Inside a vacuum gripper, this frame ties pump, board and cable to the base. Origin: tool axis at the robot's flange, z up.

- Base: top at z = 5, with a trough under the pump, x = −23 to 32, 17 mm wide and 2 mm deep; 3.2 mm locating holes at (−27.5, 0), (21, −17.5); M2.5 threads at (−26.5, ±13.5), (27, ±12).
- Pump: 53 g, along x at z = 18, underside at z = 3.5. Its 24.4 mm motor wears a rubber sleeve, moulded with a 23.8 mm bore and 27.4 mm outside, x = 10.5 to 22.5, with a collar stopping at 10.5. Its 27 mm head wears a boot, moulded with a 26.4 mm bore and 30.2 mm outside, with flats 28.6 mm apart, x = −21.5 to −14, with a 6.6 mm key in front at z = 7.5 to 12. Squeeze both by a fifth.
- Upper strap: 4.4 mm sockets, 1.4 mm deep, and 2.2 mm thread-forming screws; lands at (14.7, ±18, 18) and (−12.5, −18, 31.7).
- Board: x = −20 to 10, y = 15 to 16.2, lower edge z = 7.4.
- Cable sleeve: 7 mm, inboard of a 12 mm grommet, centred at z = 9.5, x = −34.3 to −27.5; squeezed to 6 mm under a flat plate screwed at (−30.5, ±7).

Yearly need: 1,500.

So many seats at different heights call for one moulding, and PA6-GF30 keeps its posts and ribs stiff. It is a 2 mm floor plate, parted at its flat underside.

The motor's saddle has a 13.6 mm radius, which leaves 1.4 mm for the sleeve. The boot's cradle has a 15 mm radius and leaves 1.5 mm. Both press the rubber mainly with 2 mm ribs. A 1.6 mm lip stops the boot, and a notch in it takes the key, which sets the pump's angle. The pump hangs below the floor plate, so the plate has a window there.

Three posts end in 4.2 mm spigots that place the strap. They are cored from below to avoid thick sections. Two 3 mm pegs, set unevenly, let the carrier go on the base only one way round.

Four small lugs form a 1.6 mm groove for the board. Under the cable a bed 0.5 mm deep faces two bosses 12.5 mm above the flange, so the sleeve is squeezed to 6 mm.

The model, in build123d:

```python
"""Carrier."""

import functools
import math
from build123d import *

CORD_Z = 9.5
GROMMET_SLEEVE_D = 7
BASE_H = 5
PLATEAU_W = 45
PLATEAU_END = -33.5  # cut short for the grommet
TROUGH_W = 17
CARRIER_SCREWS = [(x, side * y) for x, y in ((-26.5, 13.5), (27, 12)) for side in (-1, 1)]
CARRIER_PEGS, CARRIER_PEG_D, CARRIER_PEG_H = [(-27.5, 0), (21, -17.5)], 3, 2.5
EDGE_BREAK = 0.3
PUMP_X, PUMP_Z = 7, 18  # the motor's face in the product
HEAD_L = 26
MOTOR_L = 22.8
RIB_T = 2
SADDLE_R = 13.6
SADDLE_X0 = 10.5
SADDLE_X1 = 22.5
CRADLE_R, CRADLE_W, LIP_T = 15, 27.2, 1.6
BOOT_SKIRT = 5
BOOT_FLOOR = 2.5
KEY_W = 6.6
KEY_Z = 12
LIP_X = PUMP_X - HEAD_L - BOOT_FLOOR  # the boot's front
CRADLE_X = PUMP_X - HEAD_L + BOOT_SKIRT / 2
DRAFT, PIN_DRAFT, ROOT_R = 1, 0.7, 0.5
FLOOR_T, FLOOR_L, BED_H = 2, 70, 0.5
FLOOR_Z = BASE_H + FLOOR_T
DECK_Z = 32.7
DECK_T = 2
DECK_TOP = DECK_Z + DECK_T
ARCH_R = 15.4
EAR_D, EAR_T, SPIGOT_D, SPIGOT_H, SPIGOT_PLAY = 6.4, 3, 4.2, 1.2, 0.2
POSTS = [(14.7, -18, PUMP_Z), (14.7, 18, PUMP_Z), (-12.5, -18, DECK_TOP - EAR_T)]  # tops of the three posts that carry the strap
BOSS_D, PILOT_D, PILOT_H, SCREW_HOLE_D = 5.5, 1.75, 7.5, 2.5  # for 2.2 mm thread-forming screws
CLAMP_X = -30.5
CLAMP_Y = 7
CLAMP_W = 6
CLAMP_Z = 2 * CORD_Z - FLOOR_Z + BED_H  # the grommet's sleeve is squeezed from 7 to 6
BOARD_Y = 15
BOARD_T = 1.2
BOARD_L = 30
BOARD_X = 5
UP = (Align.CENTER, Align.CENTER, Align.MIN)
DOWN = (Align.CENTER, Align.CENTER, Align.MAX)


def slope(angle):
    return math.tan(math.radians(angle))


def post(d, root, tip, mode=Mode.ADD, draft=DRAFT):
    """A round boss or core pin of diameter d at height root, which narrows toward height tip."""
    with Locations(Pos(0, 0, root) * Rot(0 if tip > root else 180, 0, 0)):
        Cone(d / 2, d / 2 - abs(tip - root) * slope(draft), abs(tip - root), align=UP, mode=mode)


def rod(d, z0, z1, mode=Mode.ADD):
    """A plain cylinder or hole between two heights."""
    with Locations((0, 0, z0)):
        Cylinder(d / 2, z1 - z0, align=UP, mode=mode)


def peg(d, root, tip, mode=Mode.ADD, lead=0.5):
    """A locating peg with a lead-in at its tip."""
    neck = tip - math.copysign(lead, tip - root)
    rod(d, min(root, neck), max(root, neck), mode)
    post(d, neck, tip, mode, 40)


def bore_along_pump(radius, x0, x1):
    with Locations(Pos(0, 0, PUMP_Z) * Rot(0, 90, 0)):
        rod(2 * radius, x0, x1, Mode.SUBTRACT)


def roots(part, z):
    """The edges at which walls and bosses rise from the upward face at height z."""
    walls = part.faces().filter_by(lambda face: face.bounding_box().max.Z > z + ROOT_R)
    return walls.edges().filter_by(Plane.XY).filter_by_position(Axis.Z, z - 0.01, z + 0.01)


def floor_outline(length):
    """The plan that the base's raised middle and the carrier share"""
    with BuildSketch() as outline:
        SlotOverall(length, PLATEAU_W)
        with Locations((PLATEAU_END, 0)):
            Rectangle(10, PLATEAU_W, align=(Align.MAX, Align.CENTER), mode=Mode.SUBTRACT)
        fillet(outline.vertices().group_by(Axis.X)[0], 1.5)
    return outline.sketch


def cradle_outline(z):
    """Plan of the walls that hold the pump's boot in carrier and strap: a lip in front, a rib under it and two webs between."""
    front, back = LIP_X - LIP_T, CRADLE_X + RIB_T / 2
    with BuildSketch(Plane.XY.offset(z)) as outline:
        with Locations(((front + back) / 2, 0)):
            RectangleRounded(back - front, CRADLE_W, 1.5)
        with Locations(((LIP_X + back - RIB_T) / 2, 0)):
            RectangleRounded(back - RIB_T - LIP_X, CRADLE_W - 2 * LIP_T, ROOT_R, mode=Mode.SUBTRACT)
    return outline.sketch


@functools.cache
def make_carrier():
    """Floor plate with the pump's cradle and saddle, the strap's posts, the board's groove and the cord's bed"""
    with BuildPart() as saddle:
        with BuildSketch(Plane.XY.offset(FLOOR_Z)):
            with Locations(((SADDLE_X0 + SADDLE_X1) / 2, 0)):
                RectangleRounded(SADDLE_X1 - SADDLE_X0, 2 * ARCH_R + 1, 1)
                RectangleRounded(SADDLE_X1 - SADDLE_X0 - 2 * RIB_T, 2 * SADDLE_R + 0.6, ROOT_R, mode=Mode.SUBTRACT)
        extrude(amount=PUMP_Z - FLOOR_Z - 0.5, taper=DRAFT)
    with BuildPart() as cradle:
        extrude(cradle_outline(FLOOR_Z), KEY_Z - FLOOR_Z, taper=DRAFT)
        with BuildSketch(Plane.XY.offset(FLOOR_Z)):  # the notch for the boot's key
            with Locations((LIP_X, 0)):
                Rectangle(3 * LIP_T, KEY_W + SPIGOT_PLAY)
        extrude(amount=KEY_Z - FLOOR_Z, taper=-DRAFT, mode=Mode.SUBTRACT)
        with Locations((LIP_X + ROOT_R, 0, PUMP_Z - 8)):
            Box(10, 2 * CRADLE_W, 5, align=(Align.MIN, Align.CENTER, Align.MIN), mode=Mode.SUBTRACT)
    with BuildPart() as carrier:
        extrude(Pos(0, 0, BASE_H) * floor_outline(FLOOR_L), FLOOR_T)
        for x, y, top in POSTS:
            with Locations((x, y)):
                post(EAR_D - 0.2 + 2 * (top - FLOOR_Z) * slope(PIN_DRAFT), FLOOR_Z, top, draft=PIN_DRAFT)
        fillet(roots(carrier, FLOOR_Z), ROOT_R)
        add([saddle.part, cradle.part])
        bore_along_pump(CRADLE_R, LIP_X, SADDLE_X0)
        motor_end = PUMP_X + MOTOR_L + 1.5
        bore_along_pump(SADDLE_R, SADDLE_X0, motor_end)
        with BuildSketch(Plane.XY.offset(BASE_H)):  # window under the pump
            for x0, x1, width in ((LIP_X, SADDLE_X0, TROUGH_W + 1), (SADDLE_X0, motor_end, 12)):
                with Locations((x0, 0)):
                    Rectangle(x1 - x0, width, align=(Align.MIN, Align.CENTER))
        extrude(amount=FLOOR_T, mode=Mode.SUBTRACT)
        for x, y, top in POSTS:
            with Locations((x, y)):
                peg(SPIGOT_D, top, top + SPIGOT_H, lead=EDGE_BREAK)
                rod(SCREW_HOLE_D - 0.2, top, top + SPIGOT_H, Mode.SUBTRACT)
                post(PILOT_D + 0.1, top, top - PILOT_H, Mode.SUBTRACT, PIN_DRAFT)
                post(3.2, BASE_H, top - PILOT_H - 1.5, Mode.SUBTRACT)
        with Locations((CLAMP_X, CLAMP_Y), (CLAMP_X, -CLAMP_Y)):
            post(BOSS_D, FLOOR_Z, CLAMP_Z)
            rod(PILOT_D, BASE_H, CLAMP_Z, Mode.SUBTRACT)
        with Locations((CLAMP_X, 0, FLOOR_Z)):
            Box(CLAMP_W + 2, GROMMET_SLEEVE_D - 1.5, BED_H, align=DOWN, mode=Mode.SUBTRACT)  # bed of the cord
        with Locations((2 - BOARD_X, BOARD_Y + BOARD_T / 2, FLOOR_Z)), GridLocations(BOARD_L / 2, BOARD_T + 1.6, 2, 2):
            Box(4, 1.2, 1.5, align=UP)  # groove for the board's lower edge
        with Locations(*CARRIER_SCREWS):
            rod(2.9, BASE_H, FLOOR_Z, Mode.SUBTRACT)
        with Locations(*CARRIER_PEGS):
            peg(CARRIER_PEG_D, BASE_H, BASE_H - CARRIER_PEG_H)
    return carrier.part


result = make_carrier()
```
